Housing for the right-angle gears that drive an unmanned helicopter's tail rotor. Datum: where the gear axes cross; x forward, y left, z up, in mm.

- Boom on the x axis: a 50 mm tube ending at x = 34. A plug in it has M5 threads at x = 44 and 60, above and below, and a 50.1 mm collar from x = 26 to 34.
- Driving gear on the x axis: 48 mm across, from x = 9.5 to 26.
- Driven gear on the y axis: 35 mm across, fitted from the right.
- The rotor shaft's left bearing is 10 × 22 × 6, with its right face at y = 26. A cover with a 36 mm spigot carries the other bearing and seats at y = -29. Its four M3 screws stand on a 45 mm circle, at 45° to the x axis.
- Two control plates lie on faces at z = ±29, with M4 screws at x = 44 and 60, y = -22.
- Rotor thrust 100 N; up to 15 N m on the driven gear.
- It must hold fluid gear grease, NLGI 00, up to the gear axes, and be refilled from above. 40 a year.

Two crossing bores decide this part, so I mill it from one block of 6061-T6. At 40 a year a casting would need a pattern and the same machining afterwards.

The block is 99 mm long and 58 mm square, rounded at the rear. From the front, a 50.2 mm bore takes boom and collar down to x = 26, with 3.9 mm of wall at its thinnest. A 49 mm bore then gives the driving gear 0.5 mm all round.

From the right, a 36 mm bore passes the driven gear and centres the cover. The 21.99 mm seat of the left bearing follows in the same set-up, so both shaft bearings line up. A boss 40 mm across carries that seat out to y = 35, with a closed floor that holds the grease in.

Left dry, the other two joints let it out: the collar has a gap of 0.05 mm all round, and the cover seats metal on metal. The fluid grease then creeps away and the gears run dry. So I have both set on flange sealant at assembly: a bead round the bore just ahead of its step at x = 26, which the collar pushes into the gap, and a thin film under the cover. The bead stays under 0.8 mm high, because the driving gear goes in past it with only 1.1 mm to the wall. The grease goes in once the sealant has cured.

Four 5.5 mm holes meet the plug's threads. Four M3 threads take the cover, four M4 the control plates, and an M8 thread on top the grease plug.

CAD program (build123d, mm):

```python
"""Tail case."""

from functools import cache
from math import cos, radians, sin, tan
from build123d import *

PITCH = {3: 0.5, 4: 0.7, 5: 0.8, 6: 1, 8: 1.25, 10: 1.5, 12: 1.75}
CLEAR = {3: 3.4, 4: 4.5, 5: 5.5, 6: 6.6, 8: 9, 10: 11, 12: 13}
TAP_DRILL = {3: 2.5, 4: 3.3, 5: 4.2, 6: 5, 8: 6.8, 10: 8.5, 12: 10.2}
SMALL_BEARING_TIGHT = 0.01
BASE = (Align.CENTER, Align.CENTER, Align.MIN)
X, Y, Z = Vector(1, 0, 0), Vector(0, 1, 0), Vector(0, 0, 1)


def at(point, way=Z, across=None):
    """The place at a point whose z looks along way."""
    return Plane(point, x_dir=across, z_dir=way).location


def circle_of(radius, count, first=0, z=0):
    return [Vector(radius * cos(a), radius * sin(a), z) for a in (radians(first + 360 * k / count) for k in range(count))]


def chamfered(points):
    """The corners of a half section (r, z), each with its chamfer as a third number."""
    corners = []
    for before, point, after in zip([points[-1], *points], points, [*points[1:], points[0]]):
        corner = Vector(point[:2])
        corners += [corner + (Vector(p[:2]) - corner).normalized() * point[2] for p in (before, after)] if len(point) > 2 else [corner]
    return [(p.X, p.Y) for p in corners]


def section(points):
    """A half section to revolve about z."""
    return Face(Wire.make_polygon([(r, 0, z) for r, z in chamfered(points)]))


def outline(points, plane=Plane.XY):
    """A polygon (x, y), each corner with its radius as a third number."""
    with BuildLine() as line:
        ends = []
        for before, point, after in zip([points[-1], *points], points, [*points[1:], points[0]]):
            corner = Vector(point[:2])
            a, b = ((Vector(p[:2]) - corner).normalized() for p in (before, after))
            radius, half = (point[2] if len(point) > 2 else 0), radians(a.get_angle(b) / 2)
            ends.append((corner + a * (radius / tan(half)), corner + b * (radius / tan(half))))
            if radius:
                ThreePointArc(ends[-1][0], corner + (a + b).normalized() * (radius / sin(half) - radius), ends[-1][1])
        for (_, start), (end, _) in zip(ends, [*ends[1:], ends[0]]):
            if (end - start).length > 1e-6:
                Line(start, end)
    face = Face(line.wire())
    return plane * (face if face.normal_at().Z > 0 else -face)


class Tapped(BasePartObject):
    """A tapped hole down from each location: blind, with the tap drill running on, or through."""

    def __init__(self, d, depth, through=False):
        core, end = TAP_DRILL[d] / 2, depth + 2 * PITCH[d]
        foot = [(0, -depth)] if through else [(core, -depth), (core, -end), (0, -end - 0.6 * core)]
        super().__init__(Solid.revolve(section([(0, 0), (d / 2, 0), (d / 2, -depth), *foot]), 360, Axis.Z), mode=Mode.SUBTRACT)


class Drilled(BasePartObject):
    """A plain hole down from each location."""

    def __init__(self, d, depth, point=False):
        super().__init__(Solid.revolve(section([(0, 0), (d / 2, 0), (d / 2, -depth), (0, -depth - 0.3 * d * point)]), 360, Axis.Z), mode=Mode.SUBTRACT)


TAIL_GEAR_ROOM = 49
TAIL_GEAR_BACK = (26, 32)
TAIL_CASE_HALF, TAIL_CASE_FAR, TAIL_CASE_BOSS, TAIL_CASE_FRONT, TAIL_COVER_BORE = 29, 35, 40, 70, 36
TAIL_FAR_BEARING = (10, 22, 6)
TAIL_FAR_Z = -26
TAIL_COVER_SCREWS, BOOM_SCREWS_X, CRANK_PLATE_SCREWS = circle_of(22.5, 4, 45), (44, 60), [(44, -22), (60, -22)]
GREASE_PLUG_X = 3
BOOM_SOCKET = 50.2  # the plug's collar in it, and the cover, are set on flange sealant that is not drawn


@cache
def make_tail_case():
    half = TAIL_CASE_HALF
    with BuildPart() as case:
        extrude(outline([(TAIL_CASE_FRONT, -half, 2), (TAIL_CASE_FRONT, half, 2), (-half, half, half - 1), (-half, -half, half - 1)], Plane.XZ.offset(half)), amount=2 * half, dir=Y)
        with Locations(at((0, half, 0), Y)):  # boss of the far bearing
            Cylinder(TAIL_CASE_BOSS / 2, TAIL_CASE_FAR - half, align=BASE)
        with Locations(at((TAIL_CASE_FRONT, 0, 0), X)):
            Drilled(BOOM_SOCKET, TAIL_CASE_FRONT - TAIL_GEAR_BACK[0])
            Drilled(TAIL_GEAR_ROOM, TAIL_CASE_FRONT - 8.5)
        with Locations(at((0, -half, 0), -Y, X)):
            Drilled(TAIL_COVER_BORE, half - TAIL_FAR_Z)
            Drilled(TAIL_FAR_BEARING[1] - SMALL_BEARING_TIGHT, half - TAIL_FAR_Z + TAIL_FAR_BEARING[2])
            Drilled(16, half - TAIL_FAR_Z + TAIL_FAR_BEARING[2] + 1)
            with Locations(TAIL_COVER_SCREWS):
                Tapped(3, 7)
        with Locations([at((x, 0, s * half), Z * s) for x in BOOM_SCREWS_X for s in (1, -1)]):
            Drilled(CLEAR[5], 6)
        with Locations([at((x, y, s * half), Z * s) for x, y in CRANK_PLATE_SCREWS for s in (1, -1)]):
            Tapped(4, 8)
        with Locations((GREASE_PLUG_X, 0, half)):
            Tapped(8, half - 10, through=True)
    return case.part


result = make_tail_case()
```
